- Job: carry one end of a food warmer's rolling lid on its pivot, and stop the lid after it has turned 90 degrees back.
- Datum: the pivot axis (mm, lid shut).
- Lid: a flat stainless end panel, 1.2 thick, its lower edge 49 above the axis. An ear of the panel runs on down behind the arm to the pin. The arm is welded to the panel's outer face.
- Pin: 10 mm spigot, welded in.
- Friction bush: 40 across, pressed on the arm's outer face with 530 N.
- Stop: the rear edge of a fixed 3 mm plate, 6 behind the axis and 28 to 31 below it. The plate runs forward from there, so nothing may touch it earlier.
- Room sideways: a fixed ledge 5 outside the panel; the lid can shift by 1.
- Load: 100 N at the lid's handle, 241 from the axis, shared by two arms.
- Steam. Quantity: 4,800 a year.

Everything this arm does lies in one plane, so it is a flat laser-cut piece of 3 mm stainless 304. That leaves 2 mm to the ledge, 1 mm when the lid has shifted.

The foot is rounded to 22.5 mm about the pivot. It backs the whole 40 mm bush and turns clear of the stop plate, 28 mm below. The 45 mm wide upright stands 14 mm ahead of the pivot and rises 110 mm, so 61 mm of it laps the panel above its ear.

The stop is a horn pointing back, its lower edge 6 mm above the axis. Turned 90 degrees, that edge stands 6 mm behind the axis, where the plate is. At 33 mm long it reaches past the plate's thickness. It takes 100 x 241 / (2 x 29.5) = 410 N, 8 mm from its root: 410 x 8 / 50 = 66 MPa.

The hole is 10.2 mm. The face under the bush stays uncoated.

CAD program (CadQuery, mm):

```python
"""Pivot arm. Below the ledge its foot reaches back round the pivot. Open, its horn meets the rear edge of the fixed stop plate.

The origin lies on the upright's centre line, level with the pivot axis and 14 ahead of it; x points back, y up.
"""

import cadquery as cq

PIVOT_Y = 14
ARM_W, ARM_H, PLATE_T = 45, 110, 3
HORN_L, HORN_W = 33, 10  # the arm's stop horn
PLAY = 0.2  # in laser-cut holes
PIN_SPIGOT = 10
TONGUE_W = 40  # the stop plate from front to back, centred on the upright

foot = (
    cq.Workplane("XY")
    .center(PIVOT_Y / 2, 0)
    .slot2D(PIVOT_Y + ARM_W, ARM_W)
    .extrude(PLATE_T)
)

horn = (
    cq.Workplane("XY", origin=(PIVOT_Y, TONGUE_W / 2 - PIVOT_Y, 0))
    .box(HORN_L, HORN_W, PLATE_T, centered=False)
    .edges("|Z")
    .fillet(PLATE_T / 2)
)

arm = (
    cq.Workplane("XY")
    .center(0, (ARM_H - ARM_W / 2) / 2)
    .slot2D(ARM_H + ARM_W / 2, ARM_W, 90)
    .extrude(PLATE_T)
    .union(foot)
    .union(horn)
    .faces(">Z")
    .workplane(origin=(PIVOT_Y, 0, 0))
    .hole(PIN_SPIGOT + PLAY)
)

result = arm
```
